- Drives one track of a pool cleaner and, through a second gear, its brush. 40,000 a year.
- Datum: wheel axis; depth outward from the track's inner edge.
- Runs on a fixed plastic stub, 22 across at depth 0 and 21.2 at its end, depth 32. A disc 42 across, fixed on that end, keeps the wheel on.
- Track: inner face at radius 64, pitch line at 66. Ribs 4 high, 4 wide at the root and 2.4 at the tip, pitch 9.43, depth 5 to 33. They must not wander outward.
- Two pinions, module 2, 20 degrees, depth 2 to 14.5: 18 teeth at 36 from the axis, driving at 3:1, and 14 teeth at 40. Their screw heads reach depth 18.4; that of a frame screw, 41 from the axis, reaches 13.
- Frame ribs reach depth 7 inside radius 50; a fixed shoulder round the stub, 25.5 across, reaches 7.6. Cover hooks and ribs come in to depth 28.6 inside radius 54.
- Load: 58 N track pull; 3.2 N m, 5 at peak; 27 rpm. Runs in sandy pool water, without grease.

Three to one from 18 teeth means a ring gear of 54, and both centre distances agree with it. Its pitch radius is 54, which fits inside the track's 64, so one moulding can carry gear and track cogs. Acetal suits both and runs wet on the stub without grease.

The pitch line holds 2π × 66 / 9.43 = 44 ribs, hence 44 cogs, 4.6 high so that the 4 mm ribs do not bottom. A flange at depth 33.5 to 36 closes the grooves and stops the ribs moving outward. About 2.5 mm of wall remains between the cogs' roots and the gear's.

The web lies at depth 20 to 23, behind the pinions and 1.6 clear of their screw heads. Five round windows lighten it and five ribs stiffen it up to 27.5, under the cover's hooks. The hub runs from 8 to 31.6, between shoulder and disc. That long bearing, with 0.3 of play for sand, keeps the wheel square under 58 N.

The part in CadQuery (millimetres):

```python
"""Drive wheel."""

import math
import cadquery as cq

DRAFT, PIN_DRAFT = 0.7, 0.55  # degrees: on walls, and on pins, seats and teeth
SIDES = (-1, 1)
FRONT_AXLE = (-163, 72)
MODULE, PRESSURE_ANGLE = 2, 20
RING_TEETH = 54
FLANK_PLAY = 0.12  # room for sand: a quarter of it comes off this gear's flanks at the web, and their draft adds more
LUG_HEIGHT = 4
BAND = 4
FRONT_COGS = 44
COG_HEIGHT = 4.6
COG_TIP = 2.4
COG_ROOT = 3.4
WHEEL_IN, WHEEL_FLANGE, WHEEL_OUT = 1, 33.5, 36
DRIVE_WEB = 20
SPOKES, SPOKE_TOP, SPOKE_WINDOW, SPOKE_CIRCLE = 5, 27.5, 28, 34
STUB_D = 22
STUB_END = 32
RUNNING_PLAY = 0.3
FRAME_RIB = 7
HUB_IN = FRAME_RIB + 1  # the drive wheel's hub runs beyond these ribs


def polar(radius, angle, z=0):
    return cq.Vector(radius * math.cos(angle), radius * math.sin(angle), z)


def peg(d, z0, z1):
    """A round boss or core, d across at z0 and narrowing toward z1."""
    height = abs(z1 - z0)
    return cq.Solid.makeCone(d / 2, d / 2 - height * math.tan(math.radians(DRAFT)), height, cq.Vector(0, 0, z0), cq.Vector(0, 0, z1 - z0))


def polygon(points):
    return cq.Face.makeFromWires(cq.Wire.makePolygon(points, close=True))


def faceted(lower, upper):
    """The solid between two polygons whose sides are parallel in pairs."""
    sides = [polygon([a, b, d, c]) for a, b, c, d in zip(lower, lower[1:] + lower[:1], upper, upper[1:] + upper[:1])]
    return cq.Solid.makeSolid(cq.Shell.makeShell([polygon(lower), polygon(upper), *sides]))


def involute_plan(teeth, root, tip, inset, z):
    """Involute teeth with one on +x, every flank moved in by inset."""
    pitch, alpha = MODULE * teeth / 2, math.radians(PRESSURE_ANGLE)
    base, root, tip = pitch * math.cos(alpha), root - inset, tip - inset

    def half(r):
        roll = math.acos(base / r)
        return (math.pi / 2 - 2 * inset / MODULE / math.cos(alpha)) / teeth + math.tan(alpha) - alpha - math.tan(roll) + roll

    edges, step = [], 2 * math.pi / teeth
    radii = (root, (root + tip) / 2, tip)
    for a in (k * step for k in range(teeth)):
        rising, sinking = ([polar(r, a + way * half(r), z) for r in radii] for way in SIDES)
        edges += [
            cq.Edge.makeThreePointArc(*rising),
            cq.Edge.makeThreePointArc(rising[2], polar(tip, a, z), sinking[2]),
            cq.Edge.makeThreePointArc(*sinking[::-1]),
            cq.Edge.makeThreePointArc(sinking[0], polar(root, a + step / 2, z), polar(root, a + step - half(root), z)),
        ]
    return cq.Wire.assembleEdges(edges)


def cog_points(cogs, tip, inset, z):
    """A track wheel's outline, with a gap on +x."""
    root, points = tip - COG_HEIGHT, []
    for k in range(cogs):
        a = 2 * math.pi * (k + 0.5) / cogs
        points += [polar(r - inset, a, z) + polar(way * (w / 2 - inset), a + math.pi / 2) for r, w, way in ((root, COG_ROOT, -1), (tip, COG_TIP, -1), (tip, COG_TIP, 1), (root, COG_ROOT, 1))]
    return points


def cogged(cogs, tip):
    """A track wheel's cogs and its guide flange, as one solid."""
    flange = cq.Workplane("XY", origin=(0, 0, WHEEL_FLANGE)).circle(tip + 0.05).extrude(WHEEL_OUT - WHEEL_FLANGE)
    return cq.Workplane(obj=faceted(cog_points(cogs, tip, 0.3, WHEEL_IN), cog_points(cogs, tip, 0, WHEEL_FLANGE))).union(flange)


tip, pitch, web = FRONT_AXLE[1] - LUG_HEIGHT - BAND - 0.1, MODULE * RING_TEETH / 2, DRIVE_WEB + 3
rim = tip - COG_HEIGHT - 2.8

inset = -FLANK_PLAY / 4
teeth = cq.Solid.makeLoft(
    [
        involute_plan(RING_TEETH, pitch - 0.65 * MODULE, pitch + 1.15 * MODULE, i, z)
        for i, z in ((inset, DRIVE_WEB), (inset - DRIVE_WEB * math.tan(math.radians(PIN_DRAFT)), 0))
    ],
    True,
)

wheel = (
    cogged(FRONT_COGS, tip)
    .cut(cq.Workplane(obj=teeth))
    .cut(cq.Workplane(obj=peg(2 * rim, WHEEL_OUT, web)))
    .union(cq.Workplane(obj=peg(STUB_D + 5.6, DRIVE_WEB, HUB_IN)))
    .union(cq.Workplane(obj=peg(STUB_D + 5.6, web, STUB_END - 0.4)))
)

x0, x1 = STUB_D / 2 + 1, rim + 0.5
spoke = cq.Workplane("XY", origin=((x0 + x1) / 2, 0, web)).rect(x1 - x0, 2).extrude(SPOKE_TOP - web, taper=DRAFT)
for k in range(SPOKES):
    wheel = wheel.union(spoke.rotate((0, 0, 0), (0, 0, 1), 360 * (k + 0.5) / SPOKES))

windows = (
    cq.Workplane("XY", origin=(0, 0, DRIVE_WEB))
    .polarArray(SPOKE_CIRCLE, 0, 360, SPOKES)
    .circle(SPOKE_WINDOW / 2)
    .extrude(3)
)
wheel = wheel.cut(cq.Workplane(obj=peg(STUB_D + RUNNING_PLAY, 0, WHEEL_OUT))).cut(windows)

result = wheel
```
